Two round bosses, 30 mm in diameter, carry the dies of a rivet spinner. This part joins them to the frame and holds the two wheels that support the chain.

Y runs along the dies' axis, which lies 15 mm above this part's top face. One boss spans Y -69.5 to -38.5, the other Y 4.5 to 43.5. Spinning pushes them apart with 2 kN. A 6 mm upright stands on edge below, under the axis, from Y -66 to 41.

Each wheel, 36 mm in diameter and bored 8.5 mm off centre, turns on an M5 bolt parallel to the axis and seats on a face at Y -8. On either side, the bolt must be settable anywhere from 42 mm out and 18 mm below the top face to 34 mm out and 10 mm below it. The user clamps it from the front only, so its 8 mm hexagon head must not turn. 3,000 a year.

Alone, a thin plate would bend badly under 2 kN acting above it. The upright welded along its underside makes a deep T, so 4 mm of S235 is enough. The deck is 29 mm wide and runs from Y -67 to 41, which leaves 2.5 mm under each boss's outer end for a weld bead.

The wheels need upright faces at Y -8. I bend two ears down from side wings instead of welding on brackets: fewer pieces and less work for the welder. The inner bend radius is 4 mm, with 4 mm reliefs beside the bends.

Each ear has a 5.5 mm slot at 45 degrees, 11.5 mm between end centres. Behind it runs a channel 8.3 mm wide and 1.5 mm deep that keeps the bolt's head from turning. The slot's upper end runs into the bend, so slots and channels are milled after bending. The blank is laser cut.

The part in CadQuery (millimetres):

```python
"""Top plate."""

from math import cos, radians, sin
import cadquery as cq

BREAK = 0.5
TOP_T, TOP_HALF, TOP_FRONT, TOP_REAR = 4, 14.5, -67, 41
WING_Y, NOTCH_Y, NOTCH_R = 31, -7, 4
EAR_IN, EAR_OUT, BEND_R = 23, 40, 4
EAR_LOBE, EAR_KNEE, EAR_DROP, EAR_R = 49, 17, 27, 5
TRACK_W, TRACK_L, TRACK_LEAN = 5.5, 11.5, 45  # at this slot's top, the wheel turns up until its rim is 1.6 over the dies' axis
CHANNEL_W, CHANNEL_DEPTH, CHANNEL_PAST = 8.3, 1.5, 1.5  # behind the slot; it keeps the bolt's head from turning
RELIEF_W = 4  # bend relief beside each ear
STUD_X = 42
STUD_DROP = 18
EAR_Y = -BEND_R - TOP_T


def on_track(along):
    """A place on the middle line of the ear's slot."""
    return STUD_X - along * sin(radians(TRACK_LEAN)), along * cos(radians(TRACK_LEAN)) - STUD_DROP


def track_slot(length, width, depth):
    return (
        cq.Workplane("XZ")
        .center(*on_track(TRACK_L / 2))
        .slot2D(length + width, width, 90 + TRACK_LEAN)
        .extrude(depth)
    )


slit = EAR_IN - RELIEF_W
deck = (
    cq.Workplane("XY")
    .polyline([(0, TOP_FRONT), (TOP_HALF, TOP_FRONT), (TOP_HALF, NOTCH_Y), (slit, NOTCH_Y), (slit, 0), (EAR_OUT, 0),
               (TOP_HALF, WING_Y), (TOP_HALF, TOP_REAR), (0, TOP_REAR)])
    .close()
    .extrude(-TOP_T)
    .edges("|Z")
    .edges(cq.selectors.NearestToPointSelector((TOP_HALF, NOTCH_Y, -TOP_T / 2)))
    .fillet(NOTCH_R)
)
relief = (
    cq.Workplane("XY")
    .center(slit + RELIEF_W / 2, 0)
    .slot2D(2 * BREAK + RELIEF_W, RELIEF_W, 90)
    .extrude(-TOP_T)
)

# the ear's bend
bend = (
    cq.Workplane("XZ")
    .moveTo(EAR_IN, -TOP_T)
    .rect(EAR_OUT - EAR_IN, TOP_T, centered=False)
    .revolve(90, (0, EAR_Y), (1, EAR_Y))
)
ear = (
    cq.Workplane("XZ")
    .workplane(offset=BEND_R)
    .polyline([(EAR_IN, -EAR_DROP), (EAR_LOBE, -EAR_DROP), (EAR_LOBE, -EAR_KNEE), (EAR_OUT, EAR_Y), (EAR_IN, EAR_Y)])
    .close()
    .extrude(TOP_T)
    .edges("|Y")
    .edges("<Z or >X")
    .fillet(EAR_R)
)

plate = (
    deck.cut(relief)
    .union(bend)
    .union(ear)
    .cut(track_slot(TRACK_L, TRACK_W, BEND_R + TOP_T))
    .cut(track_slot(TRACK_L + 2 * CHANNEL_PAST, CHANNEL_W, BEND_R + CHANNEL_DEPTH))
    .mirror("YZ", union=True)
)

result = plate
```
